- Four tube caps wait here, skirt down, for a robot to fetch or return them.
- Caps: skirt 37 mm across and 9 mm high, then a top 32 mm across, 19 mm high in all.
- Gripper: two fingers from above, each 6 mm thick and 12 mm wide, closing along x. Fully open, their faces are 47 mm apart.
- Support: four posts, 12 mm across and tapped M6, at (±54, ±43) from the centre. Their tops are the datum for height.
- Nothing may stand above the surface between caps.
- Load: the caps and a light push. Solvent drips, daily wiping.
- 50 a year.

The caps must not be scratched or slide, and solvent must not harm the surface. Acetal is gentle on the caps and bears solvent uncoated, but it is slippery, so seats must keep the caps in place. An 8 mm plate mills from one side. It measures 124 × 102 mm.

Each cap stands in a round seat 38 mm across and 2 mm deep. The 1 mm of play lets it drop in, and 7 mm of skirt stays free above the plate.

The spacing follows the fingers. Open, they reach 47 / 2 + 6 = 29.5 mm from the cap's centre. Along x the seats are 63 mm apart, so the next skirt begins at 44.5 mm and 15 mm remain. Across, no finger passes between caps, and 46 mm is enough.

Countersunk M6 seats over the posts keep the heads level with the surface, and leave over 4 mm of acetal to the nearest cap seat. Two 5.5 mm holes go through near the middle.

The part in build123d (millimetres):

```python
"""Cap nest."""

from types import SimpleNamespace as Sizes
from build123d import *

CLEAR = {2.5: 2.7, 3: 3.4, 4: 4.5, 5: 5.5, 6: 6.6, 8: 9}
SUNK_HEAD, SMALL_HEAD, CLOSE_FIT = 2.24, 7.5, 0.2  # ISO 10642 head, in diameters; a small M4 head and its hole's play, both unused here
PLATE_T = 8
SEAT = 2
FALCON_CAP = (37, 14)
CAP_NEST = Sizes(at=(171, -211), w=124, d=102, h=92, posts=(108, 86), pitch=(63, 46))
DOWN = (Align.CENTER, Align.CENTER, Align.MAX)


def grid(nx, ny, px, py, at=(0, 0)):
    return [(at[0] + (i - (nx - 1) / 2) * px, at[1] + (k - (ny - 1) / 2) * py) for k in range(ny) for i in range(nx)]


def on_top(points, z):
    return [Pos(x, y, z) for x, y in points]


def rounded(width, depth, radius, z=0, at=((0, 0),)):
    with BuildSketch(Plane.XY.offset(z)) as sketch:
        with Locations(*at):
            RectangleRounded(width, depth, radius) if radius else Rectangle(width, depth)
    return sketch.sketch


def drill(places, d, depth):
    with Locations(*places):
        Cylinder(d / 2, depth, align=DOWN, mode=Mode.SUBTRACT)


def countersink(places, m, depth, kind="Countersunk"):
    head, hole = (SMALL_HEAD, m + CLOSE_FIT) if kind == "Small-head" else (SUNK_HEAD * m, CLEAR[m])
    with Locations(*(place * Pos(0, 0, 0.05) for place in places)):
        Cone(m / 2, head / 2 + 0.05, (head - m) / 2 + 0.05, align=DOWN, mode=Mode.SUBTRACT)
    drill([place * Pos(0, 0, -0.3) for place in places], hole, depth - 0.3)


n = CAP_NEST
with BuildPart() as nest:
    extrude(rounded(n.w, n.d, 3), amount=PLATE_T)
    drill(on_top(grid(2, 2, *n.pitch), PLATE_T), FALCON_CAP[0] + 1, SEAT)
    drill(on_top(grid(1, 2, 0, 20), PLATE_T), CLEAR[5], PLATE_T)
    countersink(on_top(grid(2, 2, *n.posts), PLATE_T), 6, PLATE_T)

result = nest.part
```
